- Carries finger pressure from the front of a servo drive to five small switches on the board behind.
- Datum: back face of the front panel, at the middle key.
- Panel: 2 mm thick, with five 4.5 mm holes in a row at 7.5 mm pitch.
- Switches: in line with the holes, their tops 2.5 mm behind the datum. They click and return by themselves.
- A closed window lies 4.5 mm in front of the datum and must never press a key.
- Room behind the panel: 3.5 mm below the row, where two screw posts stand, and 4.4 mm above it, up to the digits.
- Used with bare or gloved fingers in a warm cabinet. 10,000 drives a year.

Five loose buttons would be fiddly to fit by hand. One moulded silicone mat carries all of them and drops into the panel from behind; silicone stays soft in the warmth.

The mat is 38 x 6.4 mm and 1 mm thick, which keeps it clear of the screw posts and the digits. The keys are 4 mm in diameter, for a quarter of a millimetre of play in their holes. They rise 3.7 mm from the mat, so they stand 1.7 mm out of the panel and end 0.8 mm short of the closed window. Their tops are rounded by 0.6 mm.

Behind each key a small plunger ends 2.25 mm from the panel's back, 0.25 mm before the switch. That gap keeps a resting key from holding its switch down, and it is small enough that the mat cannot fall out of place. Keys and plungers taper slightly, so the mat peels from a simple two-part mould.

The model, in FreeCAD:

```python
"""Keypad."""

import FreeCAD as App
import Part
from FreeCAD import Vector

PANEL_T = 2
BAY_DEPTH = 4.5
BAY_BACK = BAY_DEPTH + PANEL_T
WINDOW_T = 2
KEYS = 5
KEY_PITCH = 7.5
KEY_D = 4
KEYPAD_W = 38
KEYPAD_H = 6.4
KEYPAD_T = 1
SWITCH_H, KEY_GAP = 1.6, 0.25
DISPLAY_Y = 10.6  # face of the display board

key_h = BAY_BACK - WINDOW_T - 0.8
stem_h = DISPLAY_Y - SWITCH_H - KEY_GAP - BAY_BACK

keypad = Part.makeBox(KEYPAD_W, KEYPAD_H, KEYPAD_T,
                      Vector(-KEYPAD_W / 2, -KEYPAD_H / 2, -KEYPAD_T))
corners = [e for e in keypad.Edges if abs(e.CenterOfMass.z + KEYPAD_T / 2) < 1e-4]
keypad = keypad.makeFillet(1.5, corners)

keys = []
for i in range(KEYS):
    x = (i - (KEYS - 1) / 2) * KEY_PITCH
    keys.append(Part.makeCone(KEY_D / 2, KEY_D / 2 - 0.1, key_h, Vector(x, 0, 0)))
    keys.append(Part.makeCone(1.1, 1.3, stem_h, Vector(x, 0, -stem_h)))
keypad = keypad.multiFuse(keys).removeSplitter()

rims = [e for e in keypad.Edges if abs(e.CenterOfMass.z - key_h) < 1e-4]
keypad = keypad.makeFillet(0.6, rims)

result = keypad
Part.show(result)
```
